The painted ASA top shell of a garden robot has a long opening on its left side. Styling wants a dark, recessed field there. Your piece closes it from inside against rain and view; no air has to pass.

Coordinates are x to the left, y rearward and z up, from the ground under the middle of the front axle. The opening's corners, seen from above and rounded, are at x, y = 94, -108; 120, -99; 128, -84; 129, 20; 126, 88; 116, 0; 106, -55. The shell is 3 mm thick. Its outer skin there is nearly level across and rises rearward: z is 188 at y = -108, 202 to 205 at -55, 214 to 215 at 0, 222 at 50, and 226 at 95.

It sits in full sun and carries no load beyond a pressing hand. 30,000 a year.

A dark field in a painted shell is easiest as a separate piece, coloured through, so nothing has to be masked. It is moulded in ASA like the shell: both expand nearly alike in the sun, and the bond between them is hardly sheared.

The piece is a plate 1.45 mm thick that follows the shell's curve from behind. Its face lies 3.15 mm under the outer skin, which leaves 0.15 mm for adhesive behind the 3 mm wall. From outside, the opening's own edges frame it as a recess.

It overlaps the opening by 3 mm along the sides, and by more at the pointed rear end. This hidden border carries the bond and also the gate, so no scar shows. The outer corners have a 2 mm radius.

The part in FreeCAD (millimetres):

```python
"""Left vent insert."""

import math
import FreeCAD as App
import Part
from FreeCAD import Vector

ROOF = [
    ((-224, 122), (62, -218, 122), (77, -215, 122), (136, -192, 122), (197, -158, 122), (224, -140, 122)),
    ((-211, 146), (62, -205, 147), (77, -202, 148), (136, -180, 153), (188, -143, 171), (223, -130, 158)),
    ((-175, 169), (63, -171, 169), (79, -168, 167), (137, -152, 168), (191, -126, 196), (223, -116, 184)),
    ((-115, 196), (71, -113, 196), (91, -110, 188), (139, -106, 188), (191, -98, 221), (222, -92, 212)),
    ((-55, 220), (83, -55, 216), (104, -55, 206), (143, -55, 207), (191, -53, 244), (221, -52, 237)),
    ((0, 234), (92, 0, 228), (113, 0, 216), (148, 0, 221), (191, 0, 255), (220, 0, 248)),
    ((50, 243), (98, 50, 235), (119, 50, 223), (150, 50, 226), (188, 50, 248), (212, 50, 240)),
    ((95, 248), (102, 95, 239), (123, 95, 227), (148, 95, 222), (174, 95, 222), (195, 95, 213)),
    ((140, 251), (104, 140, 242), (126, 140, 230), (143, 140, 220), (160, 140, 209), (176, 140, 198)),
    ((200, 254), (104, 200, 245), (128, 200, 235), (143, 200, 223), (158, 200, 210), (173, 200, 196)),
    ((290, 256), (101, 290, 248), (130, 290, 239), (144, 290, 226), (158, 290, 211), (172, 290, 196)),
    ((370, 254), (94, 366, 248), (128, 362, 241), (142, 360, 228), (156, 358, 213), (170, 356, 197)),
    ((430, 251), (84, 424, 247), (123, 410, 241), (137, 400, 229), (151, 392, 214), (166, 385, 199)),
    ((478, 247), (74, 467, 245), (112, 444, 240), (130, 429, 229), (145, 416, 217), (158, 405, 205)),
    ((497, 233), (74, 483, 229), (113, 464, 223), (126, 454, 220), (137, 442, 216), (147, 427, 212)),
]
VENT = [(94, -108), (120, -99), (128, -84), (129, 20), (126, 88), (116, 0), (106, -55)]
BACKING = 4.6
BOND = 3.15


def outline(points, r):
    """A polygon with its corners rounded."""
    points = [Vector(*p) for p in points]
    corners = []
    for a, p, b in zip([points[-1], *points], points, [*points[1:], points[0]]):
        u, v = (p - a).normalize(), (b - p).normalize()
        half = u.getAngle(v) / 2
        middle = p + (v - u).normalize() * (r / math.cos(half) - r)
        corners.append((p - u * (r * math.tan(half)), middle, p + v * (r * math.tan(half))))
    edges = []
    for (start, middle, end), following in zip(corners, [*corners[1:], corners[0]]):
        edges.append(Part.Arc(start, middle, end).toShape())
        edges.append(Part.LineSegment(end, following[0]).toShape())
    return Part.Face(Part.Wire(edges))


def paired(points):
    """Points of the left side, followed by their mirror images in the opposite order."""
    return [*points, *((-p[0], *p[1:]) for p in points[::-1] if p[0])]


def grown(points, by):
    """A polygon with each side moved outward."""
    way = by * math.copysign(1, sum(a[0] * b[1] - a[1] * b[0] for a, b in zip(points, [*points[1:], points[0]])))
    out = []
    for a, p, b in zip([points[-1], *points], points, [*points[1:], points[0]]):
        u, v = (Vector(*p) - Vector(*a)).normalize(), (Vector(*b) - Vector(*p)).normalize()
        out.append((p[0] + way * (u.y + v.y) / (1 + u.dot(v)), p[1] - way * (u.x + v.x) / (1 + u.dot(v))))
    return out


def prism(face, z0, z1):
    """A sketch extruded from z0 to z1."""
    return face.translated(Vector(0, 0, z0)).extrude(Vector(0, 0, z1 - z0))


def spline(points, parameters):
    """A smooth curve that passes the points at the given parameters."""
    curve = Part.BSplineCurve()
    curve.interpolate(Points=points, Parameters=[float(t) for t in parameters])
    return curve


def resampled(rows, count):
    """Rows of points at even steps, on smooth rails through the given rows."""
    steps = [sum((q - p).Length for p, q in zip(a, b)) for a, b in zip(rows, rows[1:])]
    marks = [sum(steps[:k]) / sum(steps) for k in range(len(rows))]
    rails = [spline(list(rail), marks) for rail in zip(*rows)]
    return [[rail.value(k / (count - 1)) for rail in rails] for k in range(count)]


def sunk(net, depth):
    """A net of points moved inward, square to its surface, with its border moved in from the side walls as well."""
    out = []
    for i, row in enumerate(net):
        out.append([])
        for j, point in enumerate(row):
            cells = [(a, b) for a in (i - 1, i) for b in (j - 1, j) if 0 <= a < len(net) - 1 and 0 <= b < len(row) - 1]
            normals = [(net[a + 1][b + 1] - net[a][b]).cross(net[a + 1][b] - net[a][b + 1]).normalize() for a, b in cells]
            if j in (0, len(row) - 1):
                run = net[min(i + 1, len(net) - 1)][j] - net[max(i - 1, 0)][j]
                normals.append(Vector(1 if j else -1, 0, 0) if i < 8 else Vector(run.y, -run.x, 0).normalize() * (1 if j else -1))
            if i in (0, len(net) - 1) and 0 < j < len(row) - 1:
                run = row[j + 1] - row[j - 1]
                normals.append(Vector(run.y, -run.x, 0).normalize() * (-1 if i else 1))
            move = Vector()
            for _ in range(12):
                move = move + sum((n * (depth - n.dot(move)) for n in normals), Vector()) * (1 / len(normals))
            out[-1].append(point - move)
    return out


def roof_net(depth):
    """The points of the top shell's skin, sunk by depth: rows from nose to tail."""
    rows = [[Vector(*p) for p in paired([*row[:0:-1], (0, *row[0])])[::-1]] for row in ROOF]
    return sunk([rows[0], *resampled(rows[1:-1], 25), rows[-1]], depth)


def roof(depth):
    """The top shell's skin between the nose and tail bands, sunk by depth; it is creased between the strips of each row."""
    strips = ((0, 2), (1, 4), (3, 5), (4, 7), (6, 8), (7, 10), (9, 11))
    wires = [Part.Wire([spline(row[a:b], range(b - a)).toShape() for a, b in strips]) for row in roof_net(depth)[1:-1]]
    return Part.makeLoft(wires, False, False, False, 8)


def layer(block, front, back):
    """What lies of a block between two depths under the top shell's skin."""
    skins = [face for depth in (front, back) for face in roof(depth).Faces if face.BoundBox.intersect(block.BoundBox)]
    pieces = block.generalFuse(skins)[0].Solids
    # the skins split the block in three: above, between and below
    return sorted(pieces, key=lambda piece: piece.CenterOfMass.z)[1]


def make_left_vent():
    return layer(prism(outline(grown(VENT, 3), 2), 170, 250), BOND, BACKING)


result = make_left_vent()
Part.show(result)
```
